- Job: one of the plain corner legs of a router's stand. It carries the machine from a levelling foot up to a board.
- Datum: the leg's lower end and its centre line.
- Below: a foot plate 60 × 60. The foot's M10 stud rises 22 mm through it into the leg.
- Above: the board's underside, at 621 mm.
- Across the machine: two steel tubes, 60 wide and 40 high, butt against one side at heights 148 and 601 (centres).
- Along the machine: a 40 × 40 tube at 148, on the centre line, and one 40 wide × 60 high at 591, flush with the stand's outer side.
- Load: 960 N downward if the stand rocks on two legs; 23 N sideways when the machine reverses.
- Indoors, with wood dust.
- 40 a year.

The leg has to be stiff and easy to join; strength hardly matters. I take square steel tube, 60 × 60 with a 3 mm wall, sawn to 621 mm. It is welded to its neighbours, which are steel too, and painted with the whole stand.

The 60 mm width matches the foot plate and the 60 mm cross tubes. Between its rounded corners the leg's face is only 50 mm flat, so the cross tubes' side walls, and the outer wall of the 40 × 60 tube, stand off it by 0.4 mm at their inside and up to 5 mm at their outside. The weld has to fill that groove. The hollow section leaves room for the foot's stud.

At 960 N the stress is under 2 MPa. Sideways the foot swivels on its ball, so the tubes must hold the leg. Even if only the 40 × 60 tube did, the leg would bend by 23 × 621³/(3 × 210,000 × 356,000) = 0.02 mm. That tube, 1000 mm long between the legs' centres, would let it lean by another 23 × 621² × 1000/(6 × 210,000 × 258,000) = 0.03 mm. That makes 0.05 mm, which is still stiff. A 4 mm hole is drilled 30 mm above the lower end, below the tubes.

CAD program (OpenSCAD, mm):

```openscad
// Leg.

$fn = 96;

BASE_Z = 700;  // top of the stand's board
BOARD_T = 27;
LEG = 60;
TUBE_WALL = 3;
TUBE_R = 5;
FOOT_PLATE_Z = 42;
FOOT_PLATE_T = 10;
VENT = 4;  // lets the air out of a tube while it is welded
STAND_TOP = BASE_Z - BOARD_T;
LEG_L = STAND_TOP - FOOT_PLATE_Z - FOOT_PLATE_T;
eps = 0.01;

module rounded_rectangle(w, h, r) {
    offset(r = r)
        square([w - 2 * r, h - 2 * r], center = true);
}

module steel_tube(w, h, length) {
    linear_extrude(height = length)
        difference() {
            rounded_rectangle(w, h, TUBE_R);
            rounded_rectangle(w - 2 * TUBE_WALL, h - 2 * TUBE_WALL, TUBE_R - TUBE_WALL);
        }
}

difference() {
    steel_tube(LEG, LEG, LEG_L);
    translate([0, LEG / 2 + eps, LEG / 2])
        rotate([90, 0, 0])
            cylinder(d = VENT, h = TUBE_WALL + 2 * eps);
}
```
